An encoder with its own bearings has to follow a motor shaft to within a minute of arc, though the two axes may be a few hundredths of a millimetre apart. Please design the piece that joins them.

Each shaft ends in a flat tongue, 4.5 mm wide and 3.5 mm high. The motor's tongue crosses a 15 mm shaft, the encoder's an 8 mm shaft, at right angles to it. The tongues face each other, with 8 mm between their feet. The space round them is a 16 mm bore.

It only turns the encoder's small bearings and disc, so torque is tiny, but the direction reverses constantly and any backlash shows up as a position error. Speed reaches 4,000 rpm; the spot may run above 100 °C. Assembly is blind: the encoder is pushed on from behind. 20,000 a year.

An Oldham slider takes up the offset by sliding on two crossed tongues. Backlash is the difficulty, so the slots are moulded 4.42 mm wide for 4.5 mm tongues, and the jaws spring on with a light grip.

To let them spring, each slot is 4.7 mm deep although a tongue enters only about 3 mm. In a body 7 mm long the two slots cross in the middle and leave four slim posts. Slot roots have 1.2 mm radii against cracking. PPSU is tough and keeps its spring at this heat.

The body is 14 mm across, 1 mm clear of the bore, and floats 0.5 mm at each end so that it never pushes on the encoder's bearings. Leads of 0.6 mm at the slot mouths guide the tongues during blind assembly. The outside tapers both ways from a parting line halfway up; the slot flanks have no draft, because they must grip evenly.

CAD program (FreeCAD, mm):

```python
"""Cross slider. Oldham slider: a slot for each tongue, at right angles. The slots are deep and a little narrow, so the jaws spring on without backlash."""

import math
import FreeCAD as App
import Part
from FreeCAD import Vector

TONGUE_W = 4.5
SLIDER_D = 14
SLIDER_L = 7
SLIDER_DRAFT = 1.5
SLIDER_SLOT, SLIDER_ROOT, SLIDER_GRIP, SLIDER_LEAD, SLIDER_ANGLE = 4.7, 1.2, 0.08, 0.6, 45

ORIGIN, X, Z = Vector(0, 0, 0), Vector(1, 0, 0), Vector(0, 0, 1)


def tan(angle):
    return math.tan(math.radians(angle))


def polar(radius, angle):
    return radius * math.cos(math.radians(angle)), radius * math.sin(math.radians(angle))


def slider_slots(length):
    """The slot for the motor shaft's tongue, and that for the encoder's. Their flanks grip, so they have no draft."""
    half = (TONGUE_W - SLIDER_GRIP) / 2

    def point(y, z):
        return Vector(-length / 2, y, z)

    def root(way):
        y, z = polar(SLIDER_ROOT, 45)
        return Part.Arc(
            point(way * half, SLIDER_SLOT - SLIDER_ROOT),
            point(way * (half - SLIDER_ROOT + y), SLIDER_SLOT - SLIDER_ROOT + z),
            point(way * (half - SLIDER_ROOT), SLIDER_SLOT),
        ).toShape()

    right = [
        Part.makeLine(point(half + SLIDER_LEAD, 0), point(half, SLIDER_LEAD)),
        Part.makeLine(point(half, SLIDER_LEAD), point(half, SLIDER_SLOT - SLIDER_ROOT)),
    ]
    floor = Part.makeLine(point(half - SLIDER_ROOT, SLIDER_SLOT), point(SLIDER_ROOT - half, SLIDER_SLOT))
    left = [
        Part.makeLine(point(-half, SLIDER_SLOT - SLIDER_ROOT), point(-half, SLIDER_LEAD)),
        Part.makeLine(point(-half, SLIDER_LEAD), point(-half - SLIDER_LEAD, 0)),
    ]
    mouth = Part.makeLine(point(-half - SLIDER_LEAD, 0), point(half + SLIDER_LEAD, 0))
    outline = Part.Wire(right + [root(1), floor, root(-1)] + left + [mouth])
    slot = Part.Face(outline).extrude(Vector(length, 0, 0))
    motor = slot.rotated(ORIGIN, Z, SLIDER_ANGLE)
    encoder = motor.rotated(Vector(0, 0, SLIDER_L / 2), X, 180)
    return [motor, encoder]


end = SLIDER_D - SLIDER_L * tan(SLIDER_DRAFT)
# Each cone is turned so that its seam falls in a slot
lower = Part.makeCone(end / 2, SLIDER_D / 2, SLIDER_L / 2).rotated(ORIGIN, Z, SLIDER_ANGLE)
upper = Part.makeCone(SLIDER_D / 2, end / 2, SLIDER_L / 2, Vector(0, 0, SLIDER_L / 2)).rotated(ORIGIN, Z, -SLIDER_ANGLE)
slider = lower.fuse(upper)
for slot in slider_slots(2 * SLIDER_D):
    slider = slider.cut(slot)

result = slider.removeSplitter()
Part.show(result)
```
